Inside a rover's hub motor, this part makes the rotor turn the friction disc of a 5 N m safety brake, at up to 1,330 rpm; 300 are needed a year. From the rotor's open end face, the rotor is 105 mm outside and has a 99 mm recess 4 mm deep; the disc lies 5.6 to 7.4 mm outside that face and has four lugs, 9.9 mm wide, reaching from 46 to 52 mm radius. The disc must slide freely along the axis, and it is already in place when the rotor is pushed on over a stator of 94 mm diameter. A housing of 108 mm bore surrounds everything and leaves 19 mm beyond the rotor's end.

The rotor goes on after the disc, so the lugs have to enter from the open end. I give the ring four open notches, 10 mm wide and 5.5 mm deep. They leave the lugs 0.1 mm of play in width and 1.6 mm between the disc and their floor, so the disc can float.

The torque is light: 5 N m at 50 mm radius is 100 N, or 25 N a lug. Aluminium takes this and adds little inertia to the rotor. The ring is turned from tube, then notched and anodised.

Its 95 mm bore passes the stator with 0.5 mm all round. The outside matches the rotor's 105 mm and runs 1.5 mm clear of the housing. A spigot 3.5 mm long centres the ring in the rotor's recess, where it is bonded. Over about 1,090 mm² of bond, the 5 N m cause only 0.1 MPa of shear.

The part in CadQuery (millimetres):

```python
"""Brake ring. Bonded into the rotor's open end; its notches turn the brake's friction disc.

Z is the motor's axis. The rotor's open end face lies at z = -23, and -Z points out of the rotor."""

import cadquery as cq

RUN = 0.05
STATOR_D = 94
ROTOR_D = 105
BELL_D = 99
CORE_Z = (-19, 1)
BRAKE_RING_Z = -32.5
LUGS = 4
LUG_W = 10
LUG_FLOOR = -27
ROTOR_FROM = CORE_Z[0] - 4

edge = 0.3
top = CORE_Z[0] - 0.5
rim_r = ROTOR_D / 2
spigot_r = (BELL_D - RUN) / 2
bore_r = (STATOR_D + 1) / 2

# The half section of (radius, z), with a lead-in on each corner that faces an end.
ring = (
    cq.Workplane("XZ")
    .polyline([
        (rim_r - edge, BRAKE_RING_Z),
        (rim_r, BRAKE_RING_Z + edge),
        (rim_r, ROTOR_FROM - edge),
        (rim_r - edge, ROTOR_FROM),
        (spigot_r, ROTOR_FROM),
        (spigot_r, top - edge),
        (spigot_r - edge, top),
        (bore_r + edge, top),
        (bore_r, top - edge),
        (bore_r, BRAKE_RING_Z + edge),
        (bore_r + edge, BRAKE_RING_Z),
    ])
    .close()
    .revolve(360, (0, 0), (0, 1))
)

# Each slot runs right across the ring and makes two notches.
slot = (
    cq.Workplane("XY", origin=(0, 0, BRAKE_RING_Z))
    .rect(ROTOR_D + 2, LUG_W)
    .extrude(LUG_FLOOR - BRAKE_RING_Z)
)
for turn in range(LUGS // 2):
    ring = ring.cut(slot.rotate((0, 0, 0), (0, 0, 1), 360 * turn / LUGS))

result = ring
```
